Job: to hold a small steel pad in front of a proximity sensor, so that the pad leaves the sensor when a cart's bumper is pushed in. Datum: the sensor's axis, which is level and runs along the bumper; y is outward, z up.

- The pad, 25 x 20 x 10, is centred on z 0 and reaches from y -20 to +5. Its back is 14 mm from the sensor's face.
- The sensor sees steel within 8 mm and must not see this part.
- Bumper: its inside face is at y 217 at z 7, where it begins, and leans in by 8° going up.
- A beam's underside lies at z 17, from y -35 inward. The floor is at z -43.
- The bumper moves 160 in and 43 away from the sensor, without touching the beam.
- Only shaking loads it.

Needed: 24 a year.

The pad has to travel under the beam, so the finger does too. I cut it from 10 mm S235 plate, standing upright, and weld it to the pad's back. That puts its near face 14 from the sensor, outside the 8 mm range; only the pad is ever seen.

From y -20 to 125 it is 20 high, level with the pad, and clears the beam by 7. Beyond that it widens to a root 70 high, cut to the bumper's 8° lean, for a stiff weld at the end of a 217 mm reach. The widening starts at 125 for a reason: 160 of travel brings that point to y -35, just at the beam's face, so the deep part never runs under it.

Laser cutting gives the slanted root and the taper in one outline, with no second operation.

The model, in OpenSCAD:

```openscad
// Trip finger. The origin lies on the sensor's axis; x runs out to the bumper, y up, and z through the plate.

$fn = 96;

BEAM_W = 200;
BEAM_Y = 890;
BEAM_FACE = BEAM_Y + BEAM_W / 2;
BUMPER_Y = 1247;
BUMPER_Z = 50;
BUMPER_T = 5;
BUMPER_LEAN = 8;
BUMPER_STROKE = 160;
TRIP_Y = 1025;
TRIP_Z = 43;
TRIP_LAP = 5;
// the pad's finger passes under the side beam
TRIP_L = 25;
TRIP_H = 20;
TRIP_T = 10;
TRIP_ROOT = 70;
BRACKET_IN = BEAM_FACE + BUMPER_STROKE;

// How far a bumper's inside lies from the cart's middle, at the height z over the floor.
function bumper_back(z) =
    BUMPER_Y - (z - BUMPER_Z) * tan(BUMPER_LEAN) - BUMPER_T / cos(BUMPER_LEAN);

tip = TRIP_LAP - TRIP_L;
low = BUMPER_Z;
high = BUMPER_Z + TRIP_ROOT;
root = [for (z = [low, high]) [bumper_back(z) - TRIP_Y, z - TRIP_Z]];

module finger() {
    linear_extrude(height = TRIP_T)
        polygon([
            [tip, -TRIP_H / 2],
            [BRACKET_IN - TRIP_Y, -TRIP_H / 2],
            root[0],
            root[1],
            [BRACKET_IN - TRIP_Y, TRIP_H / 2],
            [tip, TRIP_H / 2]
        ]);
}

finger();
```
